Behind a pool cleaner's rear plate, 40,000 times a year, a water outlet must feed a trailing hose of 9.5 mm bore and let the owner throttle it. An elbow's round spigot, 10.6 mm across, comes through the plate and stands 5.6 mm behind its outer face, the datum; the hose leads straight back from there under a 3.6 mm wide clamp, and an M6 x 16 socket screw enters from below, 12.5 mm behind the plate. Water reaches 2.1 bar, the part sits in sun and chlorine, a cover's edge lies 10 mm above the axis, and some flow must remain with the screw fully home.

The outlet is a straight tube with three jobs in line: socket, throttle, barb. The socket is 6 mm deep and takes the spigot in cement, so the plate is clamped between elbow and outlet without screws. At 2.1 bar the joint carries about 19 N on 187 mm² of cement, or 0.1 MPa.

The barb is 9.7 mm across and 16 mm long, a light stretch for the hose, with room for the clamp ahead of its bead.

A boss 11.5 mm across reaches 15 mm down from the axis. It gives the M6 thread 12 mm of length and stops the screw's head when its tip is 1 mm past the axis. About 30 % of the bore then stays open.

ASA stands the sun. The part is moulded with slides for both ends and the boss; the thread is tapped afterwards. The body is 15 mm across at the plate, within the 10 mm to the cover.

The part in build123d (millimetres):

```python
"""Tail outlet: x runs up, and z rearward from the plate's outer face, so the boss points along -x."""

import math
from build123d import *

LEAST = math.tan(math.radians(0.6))  # draft of the barb's bore
BARB_D = 9.7
BARB_BORE = 7
BARB_L = 16
ELBOW_SPIGOT = (10.6, 8.5)
OUTLET_D = 15
OUTLET_L = 20
TAIL_SCREW_AT = 12.5
TAIL_SCREW_D = 6
TAIL_BOSS = 15


def profile(points, plane=Plane.XZ):
    """A closed sketch of lines; a point with a third entry is the middle of an arc."""
    ring, edges, k = [*points, points[0]], [], 0
    while k < len(points):
        if len(ring[k + 1]) == 3:
            edges.append(Edge.make_three_point_arc(ring[k], ring[k + 1][:2], ring[k + 2]))
            k += 2
        else:
            edges.append(Edge.make_line(ring[k], ring[k + 1]))
            k += 1
    return plane * Face(Wire(edges))


def turned(points, at=(0, 0, 0), way=(0, 0, 1), angle=360):
    """A profile of (radius, length) revolved about a line."""
    return Plane(at, z_dir=way) * Solid.revolve(profile(points), angle, Axis.Z)


def rod(start, end, diameter, slope=0):
    """A pin between two points that narrows by its draft."""
    run = Vector(end) - Vector(start)
    return turned([(0, 0), (diameter / 2, 0), (diameter / 2 - run.length * slope, run.length), (0, run.length)], start, run)


def barb(at, way, root=3):
    """A hose barb with its bead; its root reaches back into the wall."""
    r = BARB_D / 2
    return turned([(0, -root), (r, -root), (r, BARB_L - 4.5), (r + 0.4, BARB_L - 4), (r - 0.35, BARB_L), (0, BARB_L)], at, way)


def barb_core(at, way, depth):
    return rod(Vector(at) + Vector(way) * BARB_L, Vector(at) - Vector(way) * depth, BARB_BORE + 2 * BARB_L * LEAST, LEAST)


ELBOW_D = 13


def outlet_cores():
    """Here z runs rearward from the plate's outer face."""
    socket = ELBOW_SPIGOT[0] / 2 + 0.05
    front = turned([(0, 0), (socket + 0.06, 0), (socket, 6), (3.3, 6), (3.15, OUTLET_L), (0, OUTLET_L)])
    return front, barb_core((0, 0, OUTLET_L), (0, 0, 1), 0), rod((-TAIL_BOSS, 0, TAIL_SCREW_AT), (0, 0, TAIL_SCREW_AT), TAIL_SCREW_D)


with BuildPart() as outlet:
    revolve(profile([(0, 0), (OUTLET_D / 2, 0), (OUTLET_D / 2, 6), (ELBOW_D / 2, 7), (ELBOW_D / 2, OUTLET_L), (0, OUTLET_L)]), Axis.Z)
    add([barb((0, 0, OUTLET_L), (0, 0, 1)), rod((0, 0, TAIL_SCREW_AT), (-TAIL_BOSS, 0, TAIL_SCREW_AT), 11.5)])
    add(list(outlet_cores()), mode=Mode.SUBTRACT)

result = outlet.part
```
